We need 300 a year: one for each end of a microwave cavity, the same piece at both. Datum, mm: joint face Z0, tube axis X0 Y0.

Inward lies an 80 square plate with a recess 70 across, 1.7 deep; M4 screws at (±34,±22); the joint carries wall current. A 31/27 quartz jacket enters to Z8.5 ±0.5 on a 30.5x2 O-ring. A 25.4 tube passes right through on a 25x2.5 ring. At Z37.5 a 53 gland seats: nose 29.1x5, face ring 30x2, M4 on a 44 circle. The case panel starts at Z26.5 with a 55.5 hole.

Foot at Y-41.5 on a cooled plate: M4 at X±34, Z4.5/19.5; 5 mm air port at X8 Z12. On top, seat Y41.5, a G1/8 electrode at Z14.5 reaches the tube; M3 at X25 Z12. Air 2 bar, vacuum in the tube, fluorine gases, 100 N across the gland's port at Z65.

Three seals, an air feed and a microwave joint meet here, so I mill it in one piece from 6061-T6. The seal bores then share an axis, and the foot conducts their heat away. Nickel plating protects what the gas touches.

The joint bears on a land 74 mm across and 0.3 mm high. The screw holes start at radius 38.2, just outside it, so the land closes all round. A 69.9 mm spigot centres the flange.

The jacket's groove, 34.2 mm, squeezes its ring by 20%. The tube's room, 29.2 mm, gives 24%, and the 1.5 mm deep face groove 25%. Between jacket and tube seal lies an air chamber 29 mm across and 6 mm long. The 5 mm air hole enters it 8 mm off centre, so the air swirls round the tube. Behind the chamber a 60 degree funnel guides the tube into its 25.8 mm bore. The 53 mm collar passes the panel with 1.25 mm all round. At the end without an electrode, the top port takes a plug.

CAD program (CadQuery, mm):

```python
"""End flange. Air enters off centre and swirls. The top port takes the igniter's electrode at the inlet, a plug at the outlet."""

import cadquery as cq
from math import cos, radians, sin

PORT = 9.728
CORE = {3: 2.5, 4: 3.3, 6: 5, PORT: 8.8}
CLEAR = {3: 3.4, 4: 4.5, 6: 6.6}
TAP_DEPTH = {3: 8, 4: 10, 6: 10, PORT: 10}
DRILL_DEPTH = {3: 10, 4: 12.5, 6: 13.5, PORT: 13}
HEAD_D, HEAD_DEPTH = 8, 4.5  # counterbore for M4
COLLAR_D = 53
COLLAR_L = 13.5
GLAND_PCD = 44
GLAND_SCREWS = [(GLAND_PCD / 2 * cos(radians(a)), GLAND_PCD / 2 * sin(radians(a))) for a in range(45, 360, 90)]
NOSE_L = 5
BLOCK = 80
CAVITY_D = 70
SPIGOT_D, SPIGOT_L = CAVITY_D - 0.1, 1.5
LAND_D, LAND_H = 74, 0.3  # each joint bears on a narrow land, which carries the wall current all round
FLANGE_T = 24
FLANGE_H = 83
FLANGE_ROW = 7.5
PILLAR_Y = 25
STACK_SCREWS = [(x, y) for x in (-34, 34) for y in (-22, 22)]
COLLAR_FACE = FLANGE_T + COLLAR_L
TUBE_BORE = 25.8
JACKET_BORE = 31.4
JACKET_SEAT = 9
PLENUM_D, PLENUM_END, FUNNEL_D = 29, 15, 28.8
TUBE_SEAL_D, TUBE_SEAL_W, SEAL_MOUTH_D, SEAL_MOUTH_ANGLE = 29.2, 3.4, 30.2, 60
GLAND_SEAL_D, GLAND_SEAL_DEPTH = 35, 1.5
JACKET_SEAL_D, JACKET_SEAL_W, JACKET_SEAL_Z = 34.2, 3, 2
FOOT_HOLES = [(dx, y) for dx in (-FLANGE_ROW, FLANGE_ROW) for y in (-34, 34)]
AIR_D, AIR_Y, AIR_DEPTH = 5, 8, 32
ELECTRODE_Z = 14.5
ELECTRODE_DEPTH = 30


def rod(d, start, end):
    """A cylinder along z."""
    return cq.Workplane("XY", origin=(0, 0, start)).circle(d / 2).extrude(end - start)


def holes(body, face, places, d, depth):
    return body.copyWorkplane(face).pushPoints(places).hole(d, depth)


def tapped(body, face, places, size):
    body = holes(body, face, places, size, TAP_DEPTH[size])
    return holes(body, face, places, CORE[size], DRILL_DEPTH[size])


def stack_block(height, thickness):
    """A block with its contact land on z = 0 and its spigot below."""
    return (
        cq.Workplane("XY", origin=(0, 0, LAND_H))
        .rect(BLOCK, height)
        .extrude(thickness - LAND_H)
        .union(rod(LAND_D, 0, LAND_H))
        .union(rod(SPIGOT_D, -SPIGOT_L, 0))
    )


foot = cq.Workplane("XZ", origin=(0, -FLANGE_H / 2, FLANGE_T / 2))
top = cq.Workplane("ZX", origin=(0, FLANGE_H / 2, 0))
funnel = cq.Workplane(cq.Plane(origin=(0, 0, PLENUM_END), xDir=(1, 0, 0), normal=(0, 0, -1)))
seal_mouth = cq.Workplane("XY", origin=(0, 0, COLLAR_FACE - GLAND_SEAL_DEPTH))
collar_face = cq.Workplane("XY", origin=(0, 0, COLLAR_FACE))
block_face = cq.Workplane("XY", origin=(0, 0, FLANGE_T))

flange = (
    stack_block(FLANGE_H, FLANGE_T)
    .union(rod(COLLAR_D, FLANGE_T, COLLAR_FACE))
    .cut(rod(TUBE_BORE, -SPIGOT_L, COLLAR_FACE))
    .cut(rod(JACKET_BORE, -SPIGOT_L, JACKET_SEAT))
    .cut(rod(JACKET_SEAL_D, JACKET_SEAL_Z, JACKET_SEAL_Z + JACKET_SEAL_W))
    .cut(rod(PLENUM_D, JACKET_SEAT, PLENUM_END))
    .copyWorkplane(funnel)
    .pushPoints([(0, 0)])
    .cskHole(TUBE_BORE, FUNNEL_D, SEAL_MOUTH_ANGLE, 1)
    .cut(rod(TUBE_SEAL_D, COLLAR_FACE - NOSE_L - TUBE_SEAL_W, COLLAR_FACE))
    .cut(rod(GLAND_SEAL_D, COLLAR_FACE - GLAND_SEAL_DEPTH, COLLAR_FACE))
    .copyWorkplane(seal_mouth)
    .pushPoints([(0, 0)])
    .cskHole(TUBE_SEAL_D, SEAL_MOUTH_D, SEAL_MOUTH_ANGLE, 1)
)
flange = tapped(flange, collar_face, GLAND_SCREWS, 4)
flange = tapped(flange, top, [(FLANGE_T / 2, PILLAR_Y)], 3)
flange = tapped(flange, top, [(ELECTRODE_Z, 0)], PORT)
flange = holes(flange, top, [(ELECTRODE_Z, 0)], CORE[PORT], ELECTRODE_DEPTH)
flange = flange.copyWorkplane(block_face).pushPoints(STACK_SCREWS).cboreHole(CLEAR[4], HEAD_D, HEAD_DEPTH)
flange = tapped(flange, foot, [(y, dx) for dx, y in FOOT_HOLES], 4)
flange = holes(flange, foot, [(AIR_Y, 0)], AIR_D, AIR_DEPTH)

result = flange
```
